Clamps the cable of an outdoor plug by closing a ring of spring fingers. Positions are from the nut's open end, with the nut loose.

- Handle's tail: outside thread 64 × 3 from 4 to 21 mm, with a 1 mm chamfer at the 21 mm end.
- Fingers: outside edge 54.6 mm across at 39.6 mm, tips at 47 mm. They must close by 8.5 mm a side for the thinnest cable, 17.5 mm. Up to 2 mm of the nut's travel is lost in squeezing a seal.
- The thickest cable, 34 mm, passes through.
- Turned by hand, up to 4 Nm with wet gloves; thrust up to 300 N.
- It must not work loose in use. The fitter has only a screwdriver.
- Largest diameter 125 mm.
- Yearly need: 30,000.

An inner cone turns the nut's travel into grip. It narrows from 64 to 35.5 mm over 17 mm. The thread allows 14 mm of travel; the 12 mm left after the seal's squeeze brings the cone in by about 10 mm a side. The fingers shorten as they tilt, so about 9 mm of that reaches the cable, against the 8.5 needed. The small end still clears a 34 mm cable.

The nut is injection moulded in PA6 on an unscrewing core, which suits the coarse thread. The outer wall is 2.2 to 2.8 mm. Round the cone the back is cored out, with twelve fins to carry the thrust, because solid plastic there would sink and cool slowly. Twelve rounded ribs outside give the hand its hold.

Against loosening, a boss on the side takes a 3 × 8 tapping screw in a 2.4 mm hole. Its point is driven into the tail's thread. The boss sits 18 mm from the open end, where it meets the tail's thread over the travel, though only the thread's edge at the very end.

The part in CadQuery (millimetres):

```python
"""Gland nut."""

import cadquery as cq

DRAFT = 0.6
WALL = 3
RIBS = 12
GLAND_THREAD_R = 32
NUT_L, NUT_BODY_L, NUT_FRONT_R, NUT_BACK_R = 52.5, 42, 34.8, 34.2
NUT_BAND_R, NUT_BAND_L, NUT_MOUTH_R, NUT_EDGE = 36.8, 5.5, 33.2, 1.2
NUT_RIB_R, NUT_RIB_ROUND, NUT_RIB_L, NUT_FIN_R, NUT_FIN_W = 36.2, 5, 44.5, 29.8, 3
NUT_CONE_AT, NUT_CONE_L, NUT_HOLE_R = 34, 17, 17.75
NUT_END_R, NUT_TROUGH = 20.5, 2.5  # the back is cored round the cone
RUN_OUT_TURN, RUN_OUT_ARC, RUN_OUT_AT = 40, 60, 0.6  # the thread's first turn ends in the mouth; drawn to its major diameter only
NUT_SCREW_D = 3
NUT_SCREW_L = 8
NUT_SCREW_AT = 18
NUT_BOSS_R = 38


def section(*corners):
    """A closed profile in the XZ plane through (r, z) corners."""
    return cq.Workplane("XZ").polyline(corners).close()


trough = NUT_BODY_L - NUT_TROUGH
rib = (
    cq.Workplane("XY", origin=(NUT_RIB_R - NUT_RIB_ROUND, 0, NUT_BAND_L / 2))
    .circle(NUT_RIB_ROUND)
    .extrude(NUT_RIB_L - NUT_BAND_L / 2, taper=1)
    .faces(">Z").edges().fillet(2)
)
fin = (
    cq.Workplane("XY", origin=((NUT_FIN_R + NUT_HOLE_R + 1) / 2, 0, NUT_CONE_AT))
    .slot2D(NUT_FIN_R - NUT_HOLE_R - 1, NUT_FIN_W)
    .extrude(NUT_L - NUT_CONE_AT, taper=DRAFT)
    .faces(">Z").edges().fillet(0.8)
)

rounded = (NUT_BAND_R, NUT_BAND_R - 0.1, NUT_BACK_R)
nut = (
    section((0, 0), (NUT_BAND_R, 0), (NUT_BAND_R - 0.1, NUT_BAND_L), (NUT_FRONT_R, NUT_BAND_L),
            (NUT_BACK_R, NUT_BODY_L), (NUT_FIN_R, NUT_BODY_L), (NUT_FIN_R, NUT_L), (0, NUT_L))
    .revolve()
    .edges("%CIRCLE")
    .filter(lambda e: any(abs(e.radius() - r) < 0.01 for r in rounded))
    .fillet(NUT_EDGE)
)
for i in range(RIBS):
    nut = nut.union(rib.rotate((0, 0, 0), (0, 0, 1), i * 360 / RIBS))
nut = nut.cut(
    section((NUT_END_R, NUT_L), (GLAND_THREAD_R - 1, trough), (GLAND_THREAD_R, trough), (GLAND_THREAD_R + 0.5, NUT_L)).revolve()
)
for i in range(RIBS):
    nut = nut.union(fin.rotate((0, 0, 0), (0, 0, 1), i * 360 / RIBS))
nut = nut.cut(
    section((0, 0), (NUT_MOUTH_R, 0), (NUT_MOUTH_R - 0.1, WALL), (GLAND_THREAD_R, WALL + 1), (GLAND_THREAD_R, NUT_CONE_AT),
            (NUT_HOLE_R, NUT_CONE_AT + NUT_CONE_L), (NUT_HOLE_R + 0.5, NUT_L), (0, NUT_L)).revolve()
)

# run-out of the thread
run_out_end = RUN_OUT_AT + WALL + 1
run_out = (
    section((GLAND_THREAD_R + 0.05, RUN_OUT_AT), (NUT_FRONT_R - 1, RUN_OUT_AT),
            (NUT_FRONT_R - 1, run_out_end), (GLAND_THREAD_R + 0.05, run_out_end))
    .revolve(RUN_OUT_ARC)
    .rotate((0, 0, 0), (0, 0, 1), RUN_OUT_TURN - RUN_OUT_ARC / 2)
)
nut = nut.union(run_out)

# boss for the nut screw
boss = (
    cq.Workplane("YZ", origin=(NUT_MOUTH_R, 0, NUT_SCREW_AT))
    .circle(NUT_SCREW_D + 0.2)
    .extrude(NUT_BOSS_R - NUT_MOUTH_R, taper=1)
)
screw_hole = (
    cq.Workplane("YZ", origin=(NUT_BOSS_R, 0, NUT_SCREW_AT))
    .circle(0.4 * NUT_SCREW_D)
    .extrude(-NUT_SCREW_L)
)
nut = nut.union(boss).cut(screw_hole)

result = nut
```
